A folding two-blade propeller turns at up to 4,500 rpm. Each blade swings on a vertical M6 bolt that the hub holds from below. Your part holds the upper ends of both bolts, so that they don't bend.

From the rotor's axis: bolts at x ±35, each inside a 10 mm steel bush whose top is your seat. Between them the hub rises to the same level as a flat boss, 37 × 15.8 mm, with M4 threads at x ±13.5. Round each bush a spring washer, 20 mm across, presses up with 80 N and needs a full face to run against.

Each blade pulls outward with 2.2 kN; take half of it at your end. The blades fold underneath, and nothing limits the height above. Wet, outdoors. 12,000 a year, and light, please.

Both blades pull outward equally, so the piece is a tie between two bolts, and a flat strip is all it takes. At 12,000 a year a compound die pays: holes and outline come in one stroke from 3 mm 5052 aluminium.

The strip is 92 × 22 mm with round ends. The width comes from the spring washers: 22 mm covers their 20 mm fully, also at the ends.

At a bolt hole of 6.5 mm, 15.5 × 3 = 46.5 mm² remains, so 1.1 kN gives 24 MPa. If a bolt bears on the edge of its hole, that is 1,100 / 18 = 61 MPa, still low for this alloy. Behind each hole 7.75 mm of metal is left.

Two 4.5 mm holes take the M4 screws into the hub's boss, and there is a 6 mm hole in the centre. After stamping the plates are tumbled and painted.

The model, in CadQuery:

```python
"""Hub plate."""

import cadquery as cq

CLEAR_4 = 4.5
PLATE_SCREW_X = 13.5
BLADE_X = 35
PAD_W = 22
HUB_PLATE_T = 3
BOLT_D = 6
SIDES = (1, -1)
HUB_PLATE = (2 * BLADE_X + PAD_W, PAD_W)
HUB_PLATE_HOLES = [(side * x, d) for side in SIDES for x, d in ((BLADE_X, BOLT_D + 0.5), (PLATE_SCREW_X, CLEAR_4))] + [(0, 6)]

plate = cq.Workplane("XY").slot2D(*HUB_PLATE).extrude(HUB_PLATE_T)
for x, d in HUB_PLATE_HOLES:
    plate = plate.cut(cq.Workplane("XY").center(x, 0).circle(d / 2).extrude(HUB_PLATE_T))

result = plate
```
